The rotor of a hollow robot motor needs a carrier between its magnet ring and its shaft. It also drives the brake. Distances run rearward from the rear bearing's face.
- Shaft: steel, bore 50 mm, seat 57.035 mm, with a shoulder at 0 and a snap ring just behind 48 mm.
- Bearing: the part backs its inner ring, which is 60 mm inside and 64 mm outside, against 480 N.
- Magnet ring: bore 92 mm, from 8 to 30 mm, bonded on.
- Brake disc: from 43 to 47 mm, with a bore of 68.1 mm and two flats 65.1 mm apart. It must slide along the part and carries 12 N m.
- Brake plates, bored 70 mm, begin at 39.5 mm.
- A fitter must be able to pull the part off the shaft.
- Make 1,000 a year.

The carrier has to hold the magnet ring true and grip a thin shaft, so it is a solid turned piece of C45, blackened.

The bore is 57 mm against a 57.035 mm seat. That gives roughly 9 MPa over 57 x π x 48 = 8,600 mm². At a friction of 0.1 it grips about 220 N m, far above the brake's 12, so no key is needed.

A nose 63.4 mm across reaches forward to the shaft's shoulder and touches only the bearing's inner ring. The magnet seat is 91.92 mm, which leaves a 0.04 mm bond line, and a 2 mm rim at its front stops the ring.

Behind it the hub is 68 mm, 1 mm clear of the brake plates. Two milled flats, 65 mm apart, drive the disc and let it slide. A groove 3 mm wide and 1.2 mm deep, just behind the magnets, takes the puller's claws.

The part in build123d (millimetres):

```python
"""Large yoke. z points forward, and the rear bearing's face lies at z = 6: the brief's distances are 6 - z."""

import math
from types import SimpleNamespace as Sizes
from build123d import *

BOND = 0.08
LEAD_IN = 0.5
TRACK_RELIEF = 0.1


def actuator(**given):
    a = Sizes(**given)
    a.floor = STACK_TOP + a.coil + COIL_CLEAR - COIL_NEST
    a.shim_seat = a.floor + a.bearing_w + SHIM_T
    a.seal_seat = a.shim_seat + SEAL_WEB
    a.bearing_seat = a.seal_seat + a.seal_w + 0.5
    a.boss_top = a.bearing_seat + a.bearing_w
    a.collar_top = a.boss_top + 1 + a.collar
    a.face = a.flange + a.reducer  # of the circular spline
    a.out = a.face + a.cover  # where the next link seats
    a.heads = a.flange + a.ring + a.mount_screw[0] + 2  # clear of the frame's screws
    a.stack_end = STACK_TOP - a.stack
    a.brake_top = a.stack_end - a.coil - 1.5
    a.core_top = a.brake_top - 3 * a.plate - 0.5
    a.frame_end = a.core_top - SPIGOT
    a.brake_end = a.brake_top - a.brake
    a.dust_seat = a.brake_end + 2.5 + DUST_SEAL_W
    a.rear = a.brake_end - CAP_DEPTH
    a.hub_end = a.rear + CAP_WALL + 1
    a.shaft_end = a.hub_end + HUB_STOP
    a.yoke_end = a.brake_top - 2 * a.plate - 1.5
    a.seat_end = a.yoke_end - SNAP_GROOVE - SNAP_LAND
    a.drive_d, a.drive_flats, a.hub_d = a.brake_bore - 2, a.brake_bore - 5, a.hub_seat + 6
    a.track = a.journal - TRACK_RELIEF  # the front bearing passes over it without touching
    a.frame_spigot, a.cover_spigot = a.flex + 8, a.flex + 1
    a.nose = a.face - SPIGOT + a.seal_w + 0.5
    a.seal_floor = a.nose + 0.5
    a.o_ring, a.output_o_ring = a.spline - 4, a.flex + 3  # each inside its bolt circle
    a.bush_seat = a.rear + CAP_WALL
    a.tube_start, a.tube_end = a.bush_seat, a.seal_floor + TUBE_SEAT
    a.tube_bore, a.tube_spigot = a.tube - 2 * TUBE_WALL, a.tube - 1
    a.lead_r = a.stator / 2 - a.coil + 0.5
    return a


STACK_TOP = -2
SPIGOT = 1.5
COIL_NEST = 2
SEAL_WEB = 1
DUST_SEAL_W = 4
PULLER_GROOVE = (3, 1.2)
COIL_CLEAR = 2
SHIM_T = 0.5
SNAP_GROOVE = 1.6
SNAP_LAND = 1.6
TUBE_WALL = 1.5
TUBE_SEAT = 7
CAP_DEPTH = 11.5
CAP_WALL = 1.5
HUB_STOP = 3.6
LARGE = actuator(
    name="Large", gear=45, ratio=120, rated=523, peak=1070, torque=6.8, brake_torque=12, amps=8, wire="AWG16", plug="Mini-Fit 2x4", lead_d=6,
    od=190, flange=12, body=164, seat=12, mount_circle=178, mount_angles=range(15, 360, 30), mount_screw=(6, 55), unit_screw=(6, 40),
    ring=32, reducer=52, spline=156, flex=115, out_circle=140, out_angles=range(15, 360, 30), out_screw=(8, 35), cover=9, pilot=92, web=12, dowel=(6, 20), out_dowel=(270,), cover_angles=(30, 210),
    bore=50, journal=60, bearing="6812", bearing_d=78, bearing_w=10, seal_d=72, seal_w=7, collar=7, plug_circle=73, plug_screw=(4, 16), tube=42,
    yoke_seat=57, press=0.035, hub_seat=55, stator=140, stack=22, gap_d=108, coil=8, nest=16, rotor_bore=92, brake=24, brake_bore=70, plate=3.5, brake_circle=151, brake_screw=(4, 16),
    grams=dict(flexspline=2400, spline=3150, wave=840, stator=1600, rotor=400, brake=1840, coil=330, disc=130, inner=30, outer=75, poles=17, snap=5))


def nearest(sketch, x, y):
    return sketch.vertices().sort_by_distance((x, y, 0))[0]


def polygon(points):
    """A face through (x, y) or (x, y, corner radius)."""
    with BuildSketch(mode=Mode.PRIVATE) as shape:
        with BuildLine():
            Polyline(*[p[:2] for p in points], close=True)
        make_face()
        for x, y, radius in (p for p in points if len(p) == 3):
            fillet(nearest(shape, x, y), radius)
    return shape.sketch


def chamfered(points):
    """The outline with each corner (r, z, chamfer) cut off."""
    out = []
    for before, here, after in zip(points[-1:] + points, points, points[1:] + points[:1]):
        for other in (before, after) if len(here) == 3 else ():
            share = here[2] / math.dist(here[:2], other[:2])
            out.append((here[0] + (other[0] - here[0]) * share, here[1] + (other[1] - here[1]) * share))
        if len(here) == 2:
            out.append(here)
    return out


def turn(profile, on=Location(), mode=Mode.ADD):
    """Revolves the (r, z) outline about the z of 'on'."""
    revolve(on * (Plane.YZ * polygon(profile)), Axis.Z.located(on), mode=mode)


def band(inner, outer, z0, z1):
    return [(inner / 2, z0), (outer / 2, z0), (outer / 2, z1), (inner / 2, z1)]


def yoke_profile(a, stock=0):
    """Its nose stops on the shaft's shoulder, and backs the rear bearing's inner ring."""
    seat, bore = (a.rotor_bore - BOND) / 2, a.yoke_seat / 2 - stock
    return chamfered([(bore, a.yoke_end, 0.3), (a.drive_d / 2, a.yoke_end, LEAD_IN), (a.drive_d / 2, a.stack_end), (seat, a.stack_end, LEAD_IN),
                      (seat, STACK_TOP), (a.rotor_bore / 2 + 2, STACK_TOP), (a.rotor_bore / 2 + 2, 0, 0.3), (a.journal / 2 + 1.7, 0),
                      (a.journal / 2 + 1.7, a.floor), (bore, a.floor, 0.3)])


def puller_groove(a):
    width, depth = PULLER_GROOVE
    return a.drive_d - 2 * depth, a.drive_d, a.stack_end - 0.5 - width, a.stack_end - 0.5


a = LARGE

with BuildPart() as yoke:
    turn(yoke_profile(a))
    turn(band(*puller_groove(a)), mode=Mode.SUBTRACT)
    with Locations((0, 0, a.brake_top)):
        with PolarLocations(a.drive_flats / 2, 2):  # these drive the brake disc
            Box(10, a.drive_d, 20, align=(Align.MIN, Align.CENTER, Align.MAX), mode=Mode.SUBTRACT)

result = yoke.part
```
